We need a cover for the rear of a hollow beam in a bench machine. The beam holds cables and one stepper motor that gets hot.

Measure x from the beam's middle, z up from its underside. The beam is 99 high and 640 long, and stands between two columns whose faces are at x = ±320. The columns end 2 mm behind the beam's rear edges. Those edges are flat ribs, z = 0 to 10 and 89 to 99, with M3 threads at z = 5.5 and 93.5, x = ±95 and ±280.

The motor's body spans x = 262 to 318 and z = 12 to 68, and ends 15 mm before the cover. Its heat must get out. The cover carries no load beyond a hand leaning on it, and comes off for service. Yearly need: 400.

With no load to carry, a flat sheet does it: 5052, 2 mm thick, laser-cut and anodised. At that thickness it ends flush with the columns.

It is 639 mm long, which leaves 0.5 mm at each column, so it lifts straight off once its eight M3 screws are out. It takes the beam's full 99 mm height and bears on both ribs.

For the motor I cut seven upright slots, 50 x 4 mm and 10 mm apart, from x = 238 to 302. They give about 1,380 mm² of opening. Upright slots let warm air leave at their upper ends while cooler air enters lower down, and 4 mm keeps fingers out. Cut in the sheet, the vents need no separate grille.

The part in CadQuery (millimetres):

```python
"""Beam back."""

import cadquery as cq

BASE_W = 640
SHEET_T = 2
BEAM_H = 99
BEAM_PORTS = ((-42, 93.5), (-11, 93.5), (14, 93.5), (50, 93.5), (-42, 5.5), (-11, 5.5), (50, 5.5))
BEAM_BACK_X = (-280, -95, 95, 280)  # screws of the rear cover
X_MOTOR_X = 290
CLEARANCE = {3: 3.4, 4: 4.5, 5: 5.5, 6: 6.6, 8: 9}

BEAM_BACK_BORES = [(x, z) for x in BEAM_BACK_X for y, z in BEAM_PORTS if y > 40]

back = (
    cq.Workplane("XZ")
    .moveTo(0, BEAM_H / 2)
    .rect(BASE_W - 1, BEAM_H)
    .extrude(-SHEET_T)
    .pushPoints(BEAM_BACK_BORES)
    .circle(CLEARANCE[3] / 2)
    .cutBlind(-SHEET_T)
    .center(X_MOTOR_X - 20, BEAM_H / 2)
    .rarray(10, 1, 7, 1)
    .slot2D(50, 4, 90)  # vents behind the X motor
    .cutBlind(-SHEET_T)
)

result = back
```
